Halfway up a chiller cabinet, a shelf carries tank, pump and electrics, about 300 N, and ties the corner posts together. x runs back from the front edge, y left from centre, z up from the floor; shelf top z 530.

Posts: inner faces y ±239.3; support tabs at z 446, x 31/698; 4 mm rivets at x 20/52/673/705 on z 474 and 500, and x 106 on 500. Front panel tabs: rivets at (117, ±225). Panels: x 2/722.5.

On it: tank stand M4, x 60/255, y 73/199; motor M8, x 379/449, y −206/−98; box M4, (493, 155/200); capacitors M8, (694, 208), (641, 212), (652, 166); relay M4, (606, 194).

Below it: pipe hangers M4, (540, −188), (409, 80).

Through it: pump pipes, (240, −180/−124); risers, (680, −187/−218), (706, −187), (613, −150); pipe, (427, 183); 23 mm hose, (290, 7). Cable and earth holes follow the wiring drawing. 1,500 yearly.

A shelf that also braces four posts wants deep edges, so I cut and fold it from 2 mm galvanised sheet.

The side flanges reach down to z 446 only near the posts, where they stand on the tabs and take two rows of rivets. Between the posts they are 40 deep. With 150 N spread over each side and 667 between the tabs, the moment is 12.5 N m. A flange of 40 × 2 alone sees 23 MPa. The ends turn down by 20.

Two beads, 44 wide and 2.5 high, stiffen the flat field along the middle.

The pump's two pipes share one window of 80 × 114, and the risers one of 128 × 104, so pipework already brazed together can pass. The single pipe and the hose each get a round hole of 52, with room for an edge bushing. The motor holes are 8 mm, for pressed studs, so the motor can be changed from above.

CAD program (build123d, mm):

```python
"""Deck."""

import math
from build123d import *

UP, DOWN, FORE, AFT, LEFT, RIGHT = (0, 0, 1), (0, 0, -1), (-1, 0, 0), (1, 0, 0), (0, 1, 0), (0, -1, 0)
CUT = Mode.SUBTRACT
LENGTH = 724
HALF = 242
COVER_T, PANEL_T, PAN_T = 1.2, 1.5, 2
POST = HALF - COVER_T
RAIL = POST - PANEL_T
REAR_IN = LENGTH - PANEL_T
PAN_RIM = 110
DECK = 530
DECK_RIM = 490
LEDGE = 446
BEADS, BEAD_Y, BEAD_W, BEAD_R, BEAD_H = [(28, 248), (332, 698)], 15, 44, 8, 2.5
RIVET_HOLE = 4.1
CLINCH_HOLE = {3: 4.2, 4: 5.4, 6: 8.7}
FRAME_RIVETS = [(x, z) for x in (20, 52) for z in (97, 474)]
PANEL_RIVETS = [(x, 500) for x in (20, 52, 106)]
LOWER_RIVETS = [(x, z) for x in (673, 705) for z in (97, 474)]
UPPER_RIVETS = [(x, 500) for x in (673, 705)]
RIVETS = FRAME_RIVETS + PANEL_RIVETS + LOWER_RIVETS + UPPER_RIVETS
TAB_RIVET = (117, 225)
DECK_WINDOWS = [((235, -163), (80, 114)), ((652, -180), (128, 104))]  # middle and size, under the pump and round the riser
DECK_SLOT, DECK_SPARES = ((129, -190), (14, 8)), [(312, -199), (334, -199)]
DECK_TIE_HOLES = [(140, -56), (140, -66), (545, -126), (536, -170), (357, -229)]
DECK_ARCH = [(64, LEDGE), (660, LEDGE), (618, DECK_RIM), (105, DECK_RIM)]
PIPE_D = 15.88
TEE_SEAT = 9
TEE_PITCH = 46
STAND_Y = (60, 212)
STAND_SCREWS = [(x, y) for x in (60, 255) for y in (STAND_Y[0] + 13, STAND_Y[1] - 13)]
PUMP_X, PUMP_Y, SHAFT_HEIGHT = 200, -152, 76.2  # NEMA 48
PUMP_Z = DECK + SHAFT_HEIGHT
PUMP_L = 108
LEG_X = 40
LEG_Y = 28
LEG_L = 68
MOTOR_X = PUMP_X + PUMP_L
MOTOR_MID = 106
MOTOR_HOLES = [(MOTOR_MID + a * 69.9 / 2, b * 108 / 2) for a in (-1, 1) for b in (-1, 1)]  # NEMA 48
MOTOR_STUDS = [(MOTOR_X + x, PUMP_Y + y) for x, y in MOTOR_HOLES]
RUN_Z = 478
SUCTION_HOLE, RETURN_HOLE, GROMMET_HOLE = (427, 183), (290, 7), 52
RISER_X = 680
WELL_Z = 532
WELL_Y = -218
DRAIN_TAP = -21  # y of the drain's tee in the pump's inlet pipe
AUX_PORT = (DRAIN_TAP + TEE_PITCH, 490)
HANGER_ARM = 18
BOX_FEET = [(493, 155), (493, 200)]
CAPACITORS = {"Run capacitor": ((694, 208), 50, 105, 3), "Start capacitor": ((641, 212), 46, 86, 1), "Fan capacitor": ((652, 166), 30, 58, 2)}
CAPACITOR_SPOTS = [at for at, *_ in CAPACITORS.values()]
START_SCREW = (606, 194)
MAINS_EARTH = (690, 150)
BLOCK_EARTH = (690, 125)
BOND_EARTH = (665, 98)
DECK_EARTHS = [MAINS_EARTH, BLOCK_EARTH, BOND_EARTH]
SENSOR_RUN = [(650, -100, LEFT), (600, -22, (-2, 3, 0)), (540, 75, (-1, 1, 0)), (460, 115, (-2, 1, 0)), (390, 165, (-1, 2, 0))]  # under the deck
DECK_MOUNTS = {
    "grey 1": ((616, -42, DECK), UP, (-1, -3, 0)), "grey 2": ((565, -165, DECK), UP, RIGHT), "grey 3": ((555, -220, DECK), UP, (-1, -1, 0)),
    **{f"grey {4 + k}": ((x, -229, DECK), UP, FORE) for k, x in enumerate((471, 378, 285, 192, 88))},
    "pump 1": ((563, -25, DECK), UP, RIGHT), "pump 2": ((563, -95, DECK), UP, RIGHT), "conduit 1": ((686, -96, DECK), UP, RIGHT), "sensors 1": ((668, -96, DECK), UP, RIGHT),
    "supply": ((590, 140, DECK), UP, FORE), "earth": ((590, 125, DECK), UP, FORE),
    "conduit 2": ((550, -115, DECK - PAN_T), DOWN, (-2, 1, 0)), "conduit 3": ((410, -50, DECK - PAN_T), DOWN, (-3, 1, 0)),
    **{f"sensors {2 + k}": ((x, y, DECK - PAN_T), DOWN, way) for k, (x, y, way) in enumerate(SENSOR_RUN)},
}


def side(y):
    """Sketches in (x, z); extrudes toward -y."""
    return Plane((0, y, 0), AFT, RIGHT)


def across(x):
    """Sketches in (y, z); extrudes toward +x."""
    return Plane((x, 0, 0), LEFT, AFT)


def level(z):
    return Plane.XY.offset(z)


def put(at, way=UP, x=None):
    """The place of a piece whose z axis points that way."""
    return Location(Plane(at, x or (LEFT if abs(Vector(way).X) > 0.9 else AFT), way))


def rod(start, end, d, mode=Mode.ADD):
    way = Vector(end) - Vector(start)
    with Locations(Plane(start, z_dir=way)):
        Cylinder(d / 2, way.length, align=(Align.CENTER, Align.CENTER, Align.MIN), mode=mode)


def rounds(plane, spots, d, depth, mode=Mode.ADD, taper=0):
    """Bosses, or with CUT holes, at the spots of a plane."""
    with BuildSketch(plane) as circles:
        with Locations(*spots):
            Circle(d / 2)
    extrude(circles.sketch, abs(depth), dir=plane.z_dir * math.copysign(1, depth), taper=taper, mode=mode)


def pad(plane, at, size, r, depth, mode=Mode.ADD):
    """A pad, or with CUT a window, with round corners."""
    with BuildSketch(plane) as shape:
        with Locations(at):
            RectangleRounded(*size, r)
    extrude(shape.sketch, depth, mode=mode)


def prism(plane, points, depth, mode=Mode.ADD):
    with BuildSketch(plane) as shape:
        Polygon(*points, align=None)
    extrude(shape.sketch, depth, dir=plane.z_dir, mode=mode)


def folded(plane, points, t, depth, r=None):
    """Sheet of thickness t that lies left of a line of points, with bends of inside radius r."""
    line = [Vector(p) for p in points]
    ways = [(b - a).normalized() for a, b in zip(line, line[1:])]
    lefts = [Vector(-w.Y, w.X) for w in ways]
    back = [p + (a + b) * (t / (1 + a.dot(b))) for p, a, b in zip(line, [lefts[0], *lefts], [*lefts, lefts[-1]])]
    with BuildSketch(plane) as section:
        Polygon(*line, *back[::-1], align=None)
        for k in range(1, len(line) - 1):
            inner, outer = (back[k], line[k]) if ways[k - 1].cross(ways[k]).Z > 0 else (line[k], back[k])
            fillet(section.vertices().sort_by_distance(inner)[0], r or t)
            fillet(section.vertices().sort_by_distance(outer)[0], (r or t) + t)
    extrude(section.sketch, depth, dir=plane.z_dir)


def shifted(point, x=0, y=0, z=0):
    return (point[0] + x, point[1] + y, point[2] + z)


def mount_holes(mounts):
    for foot, way, _ in mounts.values():
        rod(foot, Vector(foot) - Vector(way) * PAN_T, 4.5, CUT)


def in_tee(at, way):
    """Where the tube ends that leaves a tee that way."""
    return tuple(Vector(at) + Vector(way) * TEE_SEAT)


CONNECTOR_SEAT = 9
PUMP_OUT, PUMP_IN = [(PUMP_X + LEG_X, PUMP_Y + s * LEG_Y, PUMP_Z - LEG_L) for s in (-1, 1)]
SUCTION_TOP = (*SUCTION_HOLE, DECK + 2)
SUPPLY_TAP = ((RISER_X, WELL_Y, WELL_Z), LEFT)
INLET_TAPS = [((SUCTION_HOLE[0], y, RUN_Z), AFT) for y in (DRAIN_TAP, AUX_PORT[0])]
SUPPLY_PIPE = ([shifted(PUMP_OUT, z=-CONNECTOR_SEAT), (*PUMP_OUT[:2], RUN_Z), (RISER_X, WELL_Y, RUN_Z), in_tee(SUPPLY_TAP[0], DOWN)], PIPE_D, 1, 24)
INLET_RISER = ([in_tee(INLET_TAPS[1][0], LEFT), (*SUCTION_HOLE, RUN_Z), SUCTION_TOP], PIPE_D, 1, 24)


def hanger(pipe, leg, distance):
    """The place of a clip on one leg of a pipe, with x along the pipe."""
    start, finish = (Vector(p) for p in pipe[0][leg:leg + 2])
    way = (finish - start).normalized()
    return put(start + way * distance, UP, way)


HANGERS = [hanger(SUPPLY_PIPE, 1, 300), hanger(INLET_RISER, 0, 46)]
HANGER_SCREWS = [tuple((place * Location((0, HANGER_ARM, 0))).position)[:2] for place in HANGERS]

x0, x1, relief, under = 3, REAR_IN, 2 * PAN_T + 0.5, level(DECK - PAN_T)
with BuildPart() as deck:
    folded(across(x0 + relief), [(RAIL, LEDGE), (RAIL, DECK), (-RAIL, DECK), (-RAIL, LEDGE)], PAN_T, x1 - x0 - 2 * relief)
    prism(side(HALF), DECK_ARCH, 2 * HALF, CUT)
    folded(side(RAIL - relief), [(x1, DECK - 20), (x1, DECK), (x0, DECK), (x0, DECK - 20)], PAN_T, 2 * (RAIL - relief))
    # Stiffening beads
    for z, mode in ((DECK, Mode.ADD), (DECK - PAN_T, CUT)):
        with BuildSketch(level(z)):
            for start, end in BEADS:
                with Locations(((start + end) / 2, BEAD_Y)):
                    RectangleRounded(end - start, BEAD_W, BEAD_R)
        extrude(amount=BEAD_H, taper=45, mode=mode)
    # Ways for pipes, hoses and cables
    for window in DECK_WINDOWS:
        pad(under, *window, 2, PAN_T, CUT)
    rounds(under, [SUCTION_HOLE, RETURN_HOLE], GROMMET_HOLE, PAN_T, CUT)
    pad(under, *DECK_SLOT, 1, PAN_T, CUT)
    # Fastenings
    rounds(side(HALF), [p for p in RIVETS if p[1] > PAN_RIM], RIVET_HOLE, 2 * HALF, CUT)
    rounds(under, [(TAB_RIVET[0], s * TAB_RIVET[1]) for s in (-1, 1)], RIVET_HOLE, PAN_T, CUT)
    rounds(under, MOTOR_STUDS, 8, PAN_T, CUT)
    rounds(under, CAPACITOR_SPOTS + DECK_SPARES, 9, PAN_T, CUT)
    rounds(under, STAND_SCREWS + HANGER_SCREWS + BOX_FEET + DECK_TIE_HOLES, 4.5, PAN_T, CUT)
    rounds(under, [START_SCREW], CLINCH_HOLE[4], PAN_T, CUT)
    rounds(under, DECK_EARTHS, 5, PAN_T, CUT)
    mount_holes(DECK_MOUNTS)

result = deck.part
```
